- Closes the mouth of an aluminium cable barrel and keeps 4 ml of grease inside during storage and transport. The fitter pulls it out once and throws it away.
- Measured from the mouth plane: a 45° chamfer runs from 26 mm across at the rim to 21 mm across at 2.5 mm deep. A plain 21 mm bore follows.
- The barrel is 32.5 mm outside, with a 2 mm round on its outer edge.
- Use no more than 15 mm of the bore's depth. Stand no more than 2 mm out of the mouth and 20 mm out beside the barrel, so the bag still fits.
- Removal by a gloved finger and thumb, no tool, between 5 and 40 N. It must not drop out when shaken in a van.
- Greasy inside, dusty outside.
- 50,000 needed each year, at a throwaway price.

A throwaway piece that must spring against a bore and shrug off grease suits LDPE, injection moulded. I make it a thin cup with its closed end inward and an even 0.8 mm wall.

The skirt is 21.4 mm at its wide end, so it squeezes about 0.2 mm a side at the start of the 21 mm bore. It tapers 2° to just under 21 mm at the nose, which starts it easily and also gives the mould its draft. I estimate 19 N to pull it out, still to be tested; a bore cut large would loosen it quickly.

The 23.5 mm lip has a 45° underside that lands on the chamfer and stops the cap 0.8 mm proud of the mouth. That height lets a flat tab, also 0.8 mm thick, lie across the rim. The tab is 14 mm wide and reaches 15 mm past the barrel, with three 0.4 mm ribs for gloves. Pulling it away from the barrel peels the skirt out from one side.

The model, in FreeCAD:

```python
"""Cap. Tapered plug with a ribbed side tab; its lip seats in the entry chamfer. Origin in the middle of the lip's flat outer face, 0.8 mm outside the barrel's mouth plane; Z runs into the bore."""

import math

import FreeCAD as App
import Part
from FreeCAD import Vector

BARREL_D = 32.5  # for the DIN 48083 hexagonal die, code 32
BORE_D = 21
ENTRY_CHAMFER = 2.5
CAP_D = 21.4  # the skirt's wide end, squeezed in the bore against the spring of the thin wall: it holds and seals
CAP_H = 10
CAP_WALL = 0.8
CAP_TAPER = 2
CAP_R = 2
LIP_D = 23.5
TAB_W = 14
TAB_REACH = 15  # beyond the back of the barrel, free on both sides for finger and thumb
RIB_COUNT = 3
RIB_PITCH = 3
RIB_L = 9
RIB_H = 0.4
MOUTH_Z = CAP_WALL  # the cap's tab lies across the rim
TAB_Y = BARREL_D / 2 + TAB_REACH


def slot(length, width, height):
    x, r = (length - width) / 2, width / 2
    wire = Part.Wire([
        Part.LineSegment(Vector(-x, -r, 0), Vector(x, -r, 0)).toShape(),
        Part.Arc(Vector(x, -r, 0), Vector(x + r, 0, 0), Vector(x, r, 0)).toShape(),
        Part.LineSegment(Vector(x, r, 0), Vector(-x, r, 0)).toShape(),
        Part.Arc(Vector(-x, r, 0), Vector(-x - r, 0, 0), Vector(-x, -r, 0)).toShape(),
    ])
    return Part.Face(wire).extrude(Vector(0, 0, height))


lip_z = MOUTH_Z + ENTRY_CHAMFER - (LIP_D - BORE_D) / 2
skirt_z = lip_z + (LIP_D - CAP_D) / 2
nose_r = CAP_D / 2 - (CAP_H - skirt_z) * math.tan(math.radians(CAP_TAPER))

lip = Part.makeCylinder(LIP_D / 2, lip_z)
seat = Part.makeCone(LIP_D / 2, CAP_D / 2, skirt_z - lip_z, Vector(0, 0, lip_z))
skirt = Part.makeCone(CAP_D / 2, nose_r, CAP_H - skirt_z, Vector(0, 0, skirt_z))
cap = lip.multiFuse([seat, skirt]).removeSplitter()
nose_edges = [e for e in cap.Edges if e.CenterOfMass.z > CAP_H - 0.01]
cap = cap.makeFillet(CAP_R, nose_edges).Solids[0]
bottom = min(cap.Faces, key=lambda f: f.CenterOfMass.z)
cap = cap.makeThickness([bottom], -CAP_WALL, 1e-4, True)

tab = slot(TAB_Y, TAB_W, CAP_WALL).rotated(Vector(0, 0, 0), Vector(0, 0, 1), 90)
tab = tab.translated(Vector(0, TAB_Y / 2, 0))
tab = tab.cut(Part.makeCylinder((LIP_D - CAP_WALL) / 2, CAP_WALL))

ribs = []
for i in range(RIB_COUNT):
    y = TAB_Y - TAB_REACH / 2 + (i - (RIB_COUNT - 1) / 2) * RIB_PITCH
    ribs.append(slot(RIB_L, CAP_WALL, CAP_WALL + RIB_H).translated(Vector(0, y, 0)))

result = cap.multiFuse([tab] + ribs).removeSplitter()
Part.show(result)
```
